Design the bearing for a worm shaft that must also lift the worm out of its wheel by a hand swing. The teeth overlap by 2.5 mm. Lengths are along the shaft, from the middle of the worm.

- Shaft: 15.96 journal, with a thrust collar at 30 and locknuts at 113.5. Thrust is 530 N either way.
- Body: 30 H7 bore from 28 to its face at 88, with a counterbore 34.5 across and 4 deep. A screwed-on ring with a 30.2 bore covers it. The bore may be placed to suit the worm.
- A collar with a 23 bore must sit from 94.5 to 113, true to the shaft.
- In the bore: a 5.5 stop-screw tip at 44, from the side away from the wheel, oil at 56, and a 6 mm lock-screw tip at 67.

Oil comes once a shift. 1,000 a year.

A bore set off-centre in a round sleeve gives bearing and withdrawal in one piece. With 3 mm of offset, a 60 degree swing moves the worm 3.0 mm, 0.5 mm more than the teeth overlap. The thinnest wall is still 4 mm at the full diameter, 3.5 mm in the waist and the nose, and 3 mm under the oil groove.

The body of the sleeve is 29.96 mm across. A 34 mm rim sits in the counterbore and passes thrust to the body one way and to the ring the other: 530 N on about 190 mm2, under 3 MPa. It has 0.03 mm of play. The nose is true to the shaft at 22.96 mm and stays within the sleeve's outline, so the ring slips over it.

A flat-floored recess at 44 meets the stop screw at both ends of the swing. It leaves only 1.4 mm over the bore, so it is kept 6.5 mm wide. The lock screw bears in a 29 mm waist, where its marks can't score the running face. A groove and a 2 mm hole feed oil to the shaft.

Ductile iron is turned for this, as it slides well and isn't brittle at the thin places.

The model, in build123d:

```python
"""Eccentric sleeve. Z is the axis that it swings about; bore and nose lie toward +Y."""

from math import radians, tan
from build123d import *

PLAY = 0.04
BOSS_X = 88
OILER_AT = (56, 60)
LOCK_AT = (67, 64)
SLEEVE_X = 30
SHAFT_D = 16
SLEEVE_D = 30
SLEEVE_NOSE_D = 23
THROW = 3
STOP_X = 44
STOP_FLAT = 9.4
STOP_SLOT_W = 6.5
THRUST_RIM_D, THRUST_RIM_L, THRUST_RIM_PLAY, WAIST_D, WAIST_L = 34, 4, 0.03, 29, 8
VERNIER_X = 94.5
DIAL_X = 113.5
UP, DOWN = (Align.CENTER, Align.CENTER, Align.MIN), (Align.CENTER, Align.CENTER, Align.MAX)


def radial(radius, angle, z):
    """A place on a round face, its z axis pointing outward."""
    return Rot(0, 0, angle) * Pos(radius, 0, z) * Rot(0, 90, 0)


def turned(points, mode=Mode.ADD):
    """Revolves an outline of (radius, z) about Z."""
    with BuildSketch(Plane.XZ) as section:
        Polygon(*points, align=None)
    return revolve(section.sketch, Axis.Z, mode=mode)


def drilled(places, d, depth, point=True):
    """Blind holes down the z axis of each place."""
    tip = [(0, -depth - d / 2 / tan(radians(59)) * point)]
    with BuildPart(mode=Mode.PRIVATE) as drill:
        with BuildSketch(Plane.XZ):
            Polygon((0, 1), *tip, (d / 2, -depth), (d / 2, 1), align=None)
        revolve(axis=Axis.Z)
    add([place * drill.part for place in places], mode=Mode.SUBTRACT)


outer, x = (SLEEVE_D - PLAY) / 2, OILER_AT[0]
with BuildPart() as sleeve:
    turned([(0, SLEEVE_X), (outer - 1, SLEEVE_X), (outer, SLEEVE_X + 1), (outer, x - 1.5), (outer - 1, x - 1.5), (outer - 1, x + 1.5), (outer, x + 1.5),
            (outer, VERNIER_X), (0, VERNIER_X)])
    with Locations((0, 0, BOSS_X - THRUST_RIM_L)):  # takes the worm's thrust to the body one way and to the sleeve ring the other
        Cylinder(THRUST_RIM_D / 2, THRUST_RIM_L - THRUST_RIM_PLAY, align=UP)
    with BuildSketch(Plane.XY.offset(LOCK_AT[0])):  # waist for the lock screw's tip
        Circle(SLEEVE_D / 2)
        Circle(WAIST_D / 2, mode=Mode.SUBTRACT)
    extrude(amount=WAIST_L / 2, both=True, mode=Mode.SUBTRACT)
    with Locations((0, THROW, DIAL_X)):
        Cylinder((SLEEVE_NOSE_D - PLAY) / 2, DIAL_X - VERNIER_X, align=DOWN)
        Hole(SHAFT_D / 2)
    with Locations((STOP_FLAT, 0, STOP_X)):  # its floor meets the stop screw at both ends of the swing
        Box(SLEEVE_D, SLEEVE_D, STOP_SLOT_W, align=(Align.MIN, Align.CENTER, Align.CENTER), mode=Mode.SUBTRACT)
    drilled([radial(outer, 90, x)], 2, outer - THROW, point=False)

result = sleeve.part
```
